A robot carries its battery, computer and switches on a back plate, 176 wide and reaching from z = -4 to 620 above the waist. Design the enclosure over them. It must come off without unplugging any cable inside.

Six pillars, 110 long with M4 threads, stand at x = ±78, z = 165, 330 and 600. Three things must stay reachable from outside:

- an oil block 32 wide, from z = 157 to 240, which passes right through;
- a stop button with a 40 mm head at (0, 567);
- a row of four panel fittings at z = 284, x = ±26 and ±50, with nuts 14 across, which sit just under 110 deep.

The computer gives off 35 W between z = 422 and 534. Expect knocks and handling, in dry surroundings. Two a year.

A shallow box in this number is best laser-cut and bent: one sheet of 5052-H32, 1.5 thick, with four flanges bent up at 2 mm inside radius. It is painted, and its edges are broken because hands touch them.

The back rests on the six pillars. The flanges end 0.5 short of the back plate, so the pillars set the depth and bending errors don't matter. The flanges also stop short of each other at the corners, which leaves the bends free.

The oil block's window has 1 mm of room all round. The stop button passes a 43 mm hole, and the fittings lie behind one window of 126 by 30. None of them is fixed to the hood, so six screws free it with no inner cable to unplug.

Over the computer there are two columns of eight slots, each 52 by 5, about 4,000 mm² in all, to let warm air out.

The model, in build123d:

```python
"""Pack hood. x runs across, and y is the height above the waist, which the brief calls z. Its back lies on z = 0; four flanges stand up towards the back plate. It carries nothing that is wired, and comes off by its six screws."""

import math
from build123d import *

INLET_HALF = 16
INLET_Z = (157, 240)
PACK_HALF = 88
PACK_Z = (-4, 620)
PACK_DEEP = 110
HOOD_T = 1.5
PILLARS = [(x, z) for x in (-78, 78) for z in (165, 330, 600)]
BRACKETS = {"Switch bracket": 284, "Stop bracket": 567}  # heights
STOP_WINDOW = 43
SOCKET_WINDOW = (63, 15)
COUPLING_WINDOW = (-INLET_HALF - 1, INLET_HALF + 1, INLET_Z[0] - 1, INLET_Z[1] + 1)
X = Vector(1, 0, 0)
Y = Vector(0, 1, 0)
Z = Vector(0, 0, 1)


def rim(points):
    """A closed wire through corners (x, y, radius), counter-clockwise."""
    corners = [(Vector(p[0], p[1], 0), p[2] if len(p) > 2 else 0) for p in points]
    if sum(a.cross(b).Z for (a, _), (b, _) in zip(corners, corners[1:] + corners[:1])) < 0:
        corners.reverse()
    ends, edges = [], []
    for k, (p, r) in enumerate(corners):
        back, on = (corners[k - 1][0] - p).normalized(), (corners[(k + 1) % len(corners)][0] - p).normalized()
        half = math.acos(max(-1, min(1, back.dot(on)))) / 2
        reach = r / math.tan(half) if r else 0
        ends.append((p + back * reach, p + (back + on).normalized() * (r / math.sin(half) - r) if r else None, p + on * reach))
    for k, (start, middle, end) in enumerate(ends):
        if middle is not None:
            edges.append(Edge.make_three_point_arc(start, middle, end))
        if (ends[(k + 1) % len(ends)][0] - end).length > 1e-6:
            edges.append(Edge.make_line(end, ends[(k + 1) % len(ends)][0]))
    return Wire(edges)


def outline(points, plane=Plane.XY):
    return plane * Face(rim(points))


def oblong(x0, x1, y0, y1, radius=0, plane=Plane.XY):
    return outline([(x0, y0, radius), (x1, y0, radius), (x1, y1, radius), (x0, y1, radius)], plane)


CLEARANCE = {3: 3.4, 4: 4.5, 5: 5.5, 6: 6.6, 8: 9}
HOOD_R, HOOD_GAP = 2, 0.5
HOOD_LOUVRES = [(x, z) for x in (-34, 34) for z in range(430, 531, 14)]


def hood_face():
    """The flat back of the hood, between its bends."""
    edge = HOOD_R + HOOD_T
    with BuildSketch() as face:
        add(oblong(edge - PACK_HALF, PACK_HALF - edge, PACK_Z[0] + edge, PACK_Z[1] - edge))
        add([oblong(*COUPLING_WINDOW, 2), *(oblong(x - 26, x + 26, z - 2.5, z + 2.5, 2.4) for x, z in HOOD_LOUVRES)], mode=Mode.SUBTRACT)
        with Locations(*PILLARS):
            Circle(CLEARANCE[4] / 2, mode=Mode.SUBTRACT)
        with Locations((0, BRACKETS["Stop bracket"])):
            Circle(STOP_WINDOW / 2, mode=Mode.SUBTRACT)
        with Locations((0, BRACKETS["Switch bracket"])):
            RectangleRounded(*(2 * half for half in SOCKET_WINDOW), 5, mode=Mode.SUBTRACT)
    return face.sketch


edge, high, (low, top) = HOOD_R + HOOD_T, PACK_DEEP + HOOD_T - HOOD_GAP, PACK_Z
flange = [(-edge, 0), (0, 0, edge), (0, high), (-HOOD_T, high), (-HOOD_T, HOOD_T, HOOD_R), (-edge, HOOD_T)]
with BuildPart() as hood:
    extrude(hood_face(), HOOD_T)
    for at, out, half in (((PACK_HALF, (low + top) / 2), X, (top - low) / 2), ((-PACK_HALF, (low + top) / 2), -X, (top - low) / 2), ((0, top), Y, PACK_HALF), ((0, low), -Y, PACK_HALF)):
        extrude(outline(flange, Plane(Vector(*at), x_dir=out, z_dir=out.cross(Z))), half - edge - HOOD_GAP, both=True)

result = hood.part
```
